On a hand-turned gas needle valve, this nut keeps the needle from being unscrewed right out. Heights are from the shoulder that the nut tightens onto.

- Valve end: male M10 × 0.75, threaded from 1.3 to 5 mm, where it ends; below that a 9 mm groove.
- Needle: a 4.5 mm stem passes out through the nut. Below it a shoulder, 6.85 mm across, stands at 2.7 mm with the valve shut. It must be stopped after rising 2.5 mm.
- Load: a hard twist of 1 N m on the knob drives the needle into the stop with 0.8 kN.
- Knob: its hollow underside, 16.5 mm across, comes down over the nut. The hollow's roof is at 8.7 mm when shut, and needs at least 1.5 mm left for wear of the seat.
- Tightened by spanner, with thread locker, because a needle opened hard against the stop drags the nut the loosening way; room air; 50,000 a year.

The stop comes first: 2.7 + 2.5 puts the nut's inner roof 5.2 mm above the shoulder. That is 0.2 mm past the end of the male thread, so the nut seats on the shoulder and not on the thread's end, and the stop's height stays true.

The roof is 1.5 mm thick. Under 0.8 kN it bends at its outer edge with at most 6 × 800 × 1.9/(π × 10.2 × 1.5²) = 126 MPa, which drawn C360 bar still bears. The stem hole is 4.7 mm, 0.1 mm clear all round. The nut is then 6.7 mm high, which leaves 2 mm under the knob for wear.

Stock hexagon bar, 14 mm across flats, gives the spanner its grip. Its corners are turned down to 15.4 mm, so they clear the knob's hollow by 0.55 mm. A 1.3 mm relief under the roof lets the tap run out, and 2.6 mm of thread is engaged.

CAD program (CadQuery, mm):

```python
"""Gland nut."""

from math import cos, radians
import cadquery as cq

M10_D, M10_CORE = 10, 9.2  # gland
TEE_HIGH, TEE_TOP = 12.5, 17.5
RUN_OUT = 1.3
GLAND_D, GLAND_H, GLAND_AF = 15.4, 6.7, 14
GLAND_ROOF, STEM_HOLE = TEE_TOP - TEE_HIGH + 0.2, 4.7

MOUTH_D = M10_CORE + 2 * 0.5
GROOVE_D = M10_D + 0.2
GLAND_INSIDE = [
    (0, 0),
    (MOUTH_D / 2, 0),
    (M10_D / 2, (MOUTH_D - M10_D) / 2),
    (M10_D / 2, GLAND_ROOF - RUN_OUT),
    (GROOVE_D / 2, GLAND_ROOF - RUN_OUT),
    (GROOVE_D / 2, GLAND_ROOF),
    (STEM_HOLE / 2, GLAND_ROOF),
    (STEM_HOLE / 2, GLAND_H),
    (0, GLAND_H),
]

# a hexagon, corners on x
flats = cq.Workplane("XY").polygon(6, GLAND_AF / cos(radians(30))).extrude(GLAND_H)
bore = cq.Workplane("XZ").polyline(GLAND_INSIDE).close().revolve(360, (0, 0, 0), (0, 1, 0))

result = (
    cq.Workplane("XY")
    .circle(GLAND_D / 2)
    .extrude(GLAND_H)
    .faces("<Z").edges().chamfer(0.4)
    .faces(">Z").edges().chamfer(0.6)
    .intersect(flats)
    .cut(bore)
)
```
